- Job: the upright wall between the two flanges of a boom's pedestal. It carries the slewing ring and lets the supply lines in.
- Flanges: 800 outside, 590 bore, 156 apart. M20 bolts on a 724 circle with 37 washers stand on the lower one.
- Heights are from the lower flange, bearings about the axis.
- Bearing 54, height 78: a flat row of line fittings just inside the wall, 76 high, reaching 121 to one side.
- Bearing 142, height 78: a hand with a spanner must get in, at least 250 × 90. The cover has M8 screws at bearings 110 and 174, heights 53 and 103.
- Bearing -12: a small inspection opening.
- Load: 80 kN m of tipping in work, 122 at the extreme, from any side.
- Outdoors, dust and hosing. 40 a year.

Tipping load past three large openings decides this piece. I roll S355 plate to 645 outside, weld the seam and only then cut the windows: cut flat, the hand hole would leave 56 of the plate's 156 width, and it would kink there in the rolls. That diameter leaves about 21 between the wall and the bolts' washers.

The hose window spans 48° and is 84 high, which clears the row of fittings. The hand hole spans 54° by 100, the inspection window 20° by 65. All three sit at mid-height, so together they take 122° out of one section. With a 20 wall the rest carries 122 × 10⁶ × 409 / 1.16 × 10⁹ = 43 MPa.

Stress gathers at the corners, so the two large windows have R35 and the small one R12. A post of 37°, about 200 wide, stays between the two large ones. The covers' six M8 threads are tapped after welding, when the drum has its final shape.

An open inspection window lets water in, and a hand can reach the slewing pinion, which runs about 94 above the window's top edge. So this window gets a screwed cover too, on two M8 threads at bearings -27 and 3, height 78. Their holes take about 1% of the section through the windows, and the 43 MPa stands. I ask the cover's designer for a 3 plate bent to the wall, 36° by 95, on a 2 rubber gasket: it laps the window by 15 above and below and by 45 at each end.

The part in CadQuery (millimetres):

```python
"""Pedestal drum."""

import cadquery as cq

DRUM_D = 645
PEDESTAL_H = 156
PEDESTAL_T = 20
# Windows: bearing, across, height, radius; across: an angle; radius: of its corners
INSPECTION_WINDOW, HOSE_WINDOW = (-12, 20, 65, 12), (54, 48, 84, 35)
HAND_HOLE = (142, 54, 100, 35)  # the supply lines are connected inside the drum through it
WINDOWS = (INSPECTION_WINDOW, HOSE_WINDOW, HAND_HOLE)
HAND_SCREWS = (64, 50)
INSPECTION_SCREWS = 30  # an angle: the pitch of the two screws that hold the inspection window's cover


def hand_screw_places():
    """Round the hand hole, each a bearing and a height."""
    bearing = HAND_HOLE[0]
    across, high = HAND_SCREWS
    return [(bearing + a * across / 2, (PEDESTAL_H + b * high) / 2) for a in (-1, 1) for b in (-1, 1)]


def inspection_screw_places():
    """On both sides of the inspection window, each a bearing and a height."""
    bearing = INSPECTION_WINDOW[0]
    return [(bearing + a * INSPECTION_SCREWS / 2, PEDESTAL_H / 2) for a in (-1, 1)]


drum = cq.Workplane("XY").circle(DRUM_D / 2).circle(DRUM_D / 2 - PEDESTAL_T).extrude(PEDESTAL_H)

for at, across, height, radius in WINDOWS:
    window = (
        cq.Workplane("XZ")
        .moveTo(DRUM_D / 2, PEDESTAL_H / 2)
        .rect(4 * PEDESTAL_T, height)
        .revolve(across, (0, 0, 0), (0, 1, 0))
        .edges("%LINE and #Z")
        .fillet(radius)
        .rotate((0, 0, 0), (0, 0, 1), at - across / 2)
    )
    drum = drum.cut(window)

for bearing, z in hand_screw_places() + inspection_screw_places():
    screw_hole = (
        cq.Workplane("YZ", origin=(DRUM_D / 2 - 2 * PEDESTAL_T, 0, z))
        .circle(8 / 2)
        .extrude(3 * PEDESTAL_T)
        .rotate((0, 0, 0), (0, 0, 1), bearing)
    )
    drum = drum.cut(screw_hole)

result = drum
```
